This plate is the lower flange of a six-arm drone's centre frame; a second plate lies 50 mm above it. Datum: its centre, x to the side.

- Arm lines: two along ±x from the centre, four from (±85, 0) at 62 degrees to x. Each arm's clamp, 55 mm wide, has M4 bolts 85 and 148 mm along the line, 23.5 mm to each side.
- Each arm's rotor lifts 175 N at 920 mm along its line.
- Batteries, cargo and landing gear hang from M4 spacers at (±157.3, ±64) and (±157.3, ±106), with about 100 N on each.
- A circuit board stands on M3 standoffs at (±22, ±48).
- Cables pass through a 34 mm grommet at the centre and 16 mm grommets at (0, ±78).
- Outdoor use, inside a shell. Low mass matters.
- Quantity: 200 a year.

The arms' lift puts this flange in tension. At an arm's inner bolts the moment is 175 x 0.835 = 146 N m, and over 52 mm between the plates' middles that gives 2.8 kN. Across one clamp's width, less two bolt holes, 2 mm of plate carries it at about 30 MPa. So 2 mm of 7075 is ample, and it still resists denting at the bolts.

It is routed from sheet and anodised. The outline runs just outside the outermost bolts, which lie near (175, 120), and is 368 by 336 mm overall. Four windows of 63 x 60 mm take out about 80 g where no bolt sits. Their corners have a 12 mm radius, which keeps stress low. Bolt holes are 4.5 and 3.4 mm, so that clamps, spacers and board all go on without reaming.

The model, in FreeCAD:

```python
"""Lower plate."""

import math
import FreeCAD as App
import Part
from FreeCAD import Vector

ARM_Z = 660
CORNER_X, CORNER_ANGLE = 85, 62
CLEAR = {3: 3.4, 4: 4.5, 5: 5.5}
PLATE_THICK = 2
PLATE_QUARTER = [(168, 92, 12), (186, 126, 6), (132, 158, 12), (70, 168, 30)]
PLATE_WINDOWS = [(x, y) for x in (-1, 1) for y in (-1, 1)]
CLAMP_AT = (85, 148)
CLAMP_BOLT = 23.5
RISER_Y, RISER_D, TRUNK_D = 78, 16, 34
PDB_HOLES = [(x, y) for x in (-22, 22) for y in (-48, 48)]
BELLY_Z = 605
DECK_THICK = 3
SKID_X = 370
FOAM_D = 35
STRUT_Y = 85
SPLAY = 20
EAR_AT = 21
SKID_Z = FOAM_D / 2
DECK_Z = BELLY_Z - DECK_THICK
DECK_ALONG = (DECK_Z - SKID_Z) / math.cos(math.radians(SPLAY))
SIGNS = (-1, 1)
Z = Vector(0, 0, 1)
ARMS = [App.Placement(Vector(x, 0, ARM_Z), App.Rotation(Z, a)) for x, a in ((0, 0), (CORNER_X, CORNER_ANGLE), (-CORNER_X, 180 - CORNER_ANGLE), (0, 180), (-CORNER_X, 180 + CORNER_ANGLE), (CORNER_X, -CORNER_ANGLE))]
SIDES = [App.Placement(Vector(0, 0, 0), App.Rotation(Z, a)) for a in (0, 180)]
LEGS = [side * App.Placement(Vector(SKID_X, s * STRUT_Y, SKID_Z), App.Rotation(Vector(0, 1, 0), -SPLAY)) for side in SIDES for s in SIGNS]
CLAMP_BOLTS = [tuple(arm.multVec(Vector(at, s * CLAMP_BOLT, 0)))[:2] for arm in ARMS for at in CLAMP_AT for s in SIGNS]
SPACERS = [tuple(leg.multVec(Vector(0, s * EAR_AT, DECK_ALONG)))[:2] for leg in LEGS for s in SIGNS]
RISERS = [(0, s * RISER_Y) for s in SIGNS]


def profile(corners, z=0):
    """A polygon at height z; each corner is rounded to its third number."""
    points = [Vector(x, y, z) for x, y, _ in corners]
    arcs = []
    for i, point in enumerate(points):
        radius = corners[i][2]
        back = (points[i - 1] - point).normalize()
        ahead = (points[(i + 1) % len(points)] - point).normalize()
        half_angle = back.getAngle(ahead) / 2
        reach = radius / math.tan(half_angle)
        middle = (back + ahead).normalize() * (radius / math.sin(half_angle) - radius)
        arcs.append((point + back * reach, point + middle, point + ahead * reach))
    edges = []
    for i, arc in enumerate(arcs):
        edges.append(Part.LineSegment(arcs[i - 1][2], arc[0]).toShape())
        edges.append(Part.Arc(*arc).toShape())
    return Part.Face(Part.Wire(edges))


def four_ways(quarter):
    """The corners of an outline that is symmetric about both axes."""
    half = [*quarter, *((-x, y, r) for x, y, r in quarter[::-1])]
    return [*half, *((x, -y, r) for x, y, r in half[::-1])]


def oblong(x0, x1, y0, y1, radius):
    return [(x0, y0, radius), (x1, y0, radius), (x1, y1, radius), (x0, y1, radius)]


def slab(corners, z0, z1):
    return profile(corners, z0).extrude(Z * (z1 - z0))


def rods(d, length, starts):
    return [Part.makeCylinder(d / 2, length, Vector(x, y, 0), Z) for x, y in starts]


def centre_plate():
    plate = slab(four_ways(PLATE_QUARTER), 0, PLATE_THICK)
    return plate.cut(rods(CLEAR[4], PLATE_THICK, CLAMP_BOLTS) + rods(RISER_D, PLATE_THICK, RISERS))


part = centre_plate()
part = part.cut(rods(CLEAR[4], PLATE_THICK, SPACERS))
part = part.cut(rods(CLEAR[3], PLATE_THICK, PDB_HOLES))
part = part.cut(rods(TRUNK_D, PLATE_THICK, [(0, 0)]))
for sx, sy in PLATE_WINDOWS:
    part = part.cut(slab(oblong(sx * 22, sx * 85, sy * 85, sy * 145, 12), 0, PLATE_THICK))

result = part
Part.show(result)
```
